Two rack posts need a bar across their feet that sets their spacing and keeps them square.

Take the datum midway between the posts, on their front faces; x sideways, y back, z up the posts. The posts' outer sides are at x = ±250 and their front flanges run in to ±225.5. The bar is held from the front by M5 countersunk screws (8 mm heads, 90°) into threads at x = ±233, z = 14 and 44. Their heads are serrated below and must bite bare steel: the right post and rail are earthed only through this bar. Equipment starts at z = 52. The base rails have upright lips with inner faces at x = ±223, starting 2 mm behind the posts' front and rising to z = 7.1 + 0.14y.

Worst load: the full rack, 490 N, standing sideways on a 10° slope with its centre at z = 319. Buyers assemble it themselves, so it must not go on upside down. Indoor use, 4,000 a year.

On the slope, 85 N acts 290 mm above the middle of the screws: 25 N·m, or about 12 N·m at each end. Two screws 30 mm apart take that as some 410 N each, and the bar sees under 30 MPa at its holes.

So 1.5 mm S235 is enough, laser-cut, folded and powder coated, with the countersinks masked so that they stay bare for the earth path. The face is 500 x 51 mm and stops 0.5 mm below the equipment. The countersinks centre the screws, so the hole pattern itself sets the spacing.

Both long edges fold back, 10 mm deep overall, to stiffen the face between the posts. The upper fold is 450.4 mm long, 0.3 mm short of each post. The lower is 443 mm and passes the rails' lips with 1.5 mm a side. Turned over, the long fold lands on the lips and the screws can't start. Reliefs 1.5 mm wide part the folds from the flat ends.

CAD program (CadQuery, mm):

```python
"""Cross bar. Origin in the middle of the face's rear side, which lies on the posts: 26 mm above the brief's z = 0."""

import cadquery as cq

T = 1.5  # thickness
BEND_R = 1.5
BEND_OUT = BEND_R + T
CORNER_R = 2
WIDTH = 500  # over the posts' webs
FLANGE_W = 24.5  # leaves 451 between the posts
BAR_H = 51
BAR_Z = 0.5
BAR_FOLD = 10  # the lower fold is as deep as the upper one
FOLD_GAP = 0.3  # to each post
BAR_FOLDS = {1: WIDTH - 2 * (FLANGE_W + FOLD_GAP), -1: 443}  # lengths: 1 upper, -1 lower
RELIEF_W, RELIEF_DEPTH = T, BEND_OUT + T / 2  # notch at the end of a fold
CLEAR_D = 6
HEAD_D = 8
FRONT_SCREW_X, FRONT_SCREW_Z = 17, (14, 44)  # on the post's flange
BAR_HOLES = [(side * (WIDTH / 2 - FRONT_SCREW_X), z - BAR_Z - BAR_H / 2) for side in (-1, 1) for z in FRONT_SCREW_Z]


def folded_section(side):
    """The section of the upper (1) or lower (-1) half of the folded sheet."""
    edge = side * BAR_H / 2
    bend = side * (BAR_H / 2 - BEND_OUT)
    inside = side * (BAR_H / 2 - T)
    return (
        cq.Workplane("YZ")
        .moveTo(BAR_FOLD - T, edge)
        .lineTo(BEND_R, edge)
        .tangentArcPoint((-T, bend), relative=False)
        .lineTo(-T, 0)
        .lineTo(0, 0)
        .lineTo(0, bend)
        .tangentArcPoint((BEND_R, inside), relative=False)
        .lineTo(BAR_FOLD - T, inside)
        .close()
    )


upper, lower = [folded_section(side).extrude(length / 2, both=True) for side, length in BAR_FOLDS.items()]
bar = upper.union(lower).edges("|Z").edges(">Y").fillet(CORNER_R)

# Flat ends with the screw holes, parted from the folds by reliefs
ends = cq.Workplane("XZ").rect(WIDTH, BAR_H).extrude(T)
for side, length in BAR_FOLDS.items():
    fold_edge = cq.Workplane("XZ", origin=(0, 0, side * BAR_H / 2))
    middle = fold_edge.rect(length, BAR_H).extrude(T)
    reliefs = fold_edge.rarray(length + RELIEF_W, 1, 2, 1).slot2D(2 * RELIEF_DEPTH, RELIEF_W, 90).extrude(T)
    ends = ends.cut(middle).cut(reliefs)
ends = ends.edges("|Y").edges("<Z or >Z").fillet(CORNER_R)

result = (
    bar.union(ends)
    .copyWorkplane(cq.Workplane("XZ", origin=(0, -T, 0)))
    .pushPoints(BAR_HOLES)
    .cskHole(CLEAR_D, HEAD_D, 90)
)
```
